The operator tips a press's head by a handle fixed to the front wall of a thin sheet tray. This piece backs that wall from inside. Heights are from the tray's underside, x from the middle.

- Wall: 1.2 mm stainless sheet, 31 mm high, 299 mm wide inside; its bend at the floor ends 2.4 mm up.
- Handle: two M6 screws from inside at x ±63, height 14. The grip is 40 mm in front of the wall; worst pull 100 N.
- A lid is held to the same wall by M4 × 8 screws from outside at x 0, ±118, height 15; they pass 2.4 mm of sheet first.
- Behind the wall 11.6 mm is free, and 5.3 mm of that is taken by the M6 heads and their insulating washers.
- Warm, steamy, oily.
- 300 a year.

A 1.2 mm wall would flex under a hand on the grip: each post puts 50 N × 40 mm = 2 N·m into it. A 5 mm bar behind the wall is (5 / 1.2)³, or about 70 times, as stiff for the same height. It also leaves 1.3 mm behind the screw heads.

The same thickness gives the lid's M4 screws their threads. After 2.4 mm of sheet, 5.6 mm of screw is left, so the full 5 mm is engaged and no nuts are needed.

Stock 304 flat bar, 25 × 5 mm, is sawn to 296 mm, then drilled and tapped in a jig. That length spreads the pull over nearly the whole wall and takes in all three lid screws. The 25 mm height sits just above the floor's bend and below the wall's top edge. The handle's holes are 6.6 mm, 1 mm below the bar's middle.

The part in OpenSCAD (millimetres):

```openscad
// Handle doubler. Spreads the handle's load along the tray's front wall, and takes the cover's screws.
//
// Origin in the bar's middle, 15 above the tray's underside; the wall is on the -Y side.
// HANDLE_Z and DOUBLER_Z are heights above the bench, where the tray's underside is at 521.

$fn = 96;

CLEAR_M6 = 6.6;  // clearance hole
HANDLE_X = 63;
HANDLE_Z = 535;
DOUBLER_L = 296;
DOUBLER_H = 25;
DOUBLER_Z = 536;  // behind the handle
THIN = 5;

HEAD_SCREW_X = [-118, 0, 118];

eps = 0.01;

module bar() {
    cube([DOUBLER_L, THIN, DOUBLER_H], center = true);
}

module hole_y(d) {
    rotate([90, 0, 0])
        cylinder(d = d, h = THIN + 2 * eps, center = true);
}

module handle_holes() {
    for (x = [-HANDLE_X, HANDLE_X])
        translate([x, 0, HANDLE_Z - DOUBLER_Z])
            hole_y(CLEAR_M6);
}

module screw_holes() {
    for (x = HEAD_SCREW_X)
        translate([x, 0, 0])
            hole_y(4);
}

difference() {
    bar();
    handle_holes();
    screw_holes();
}
```
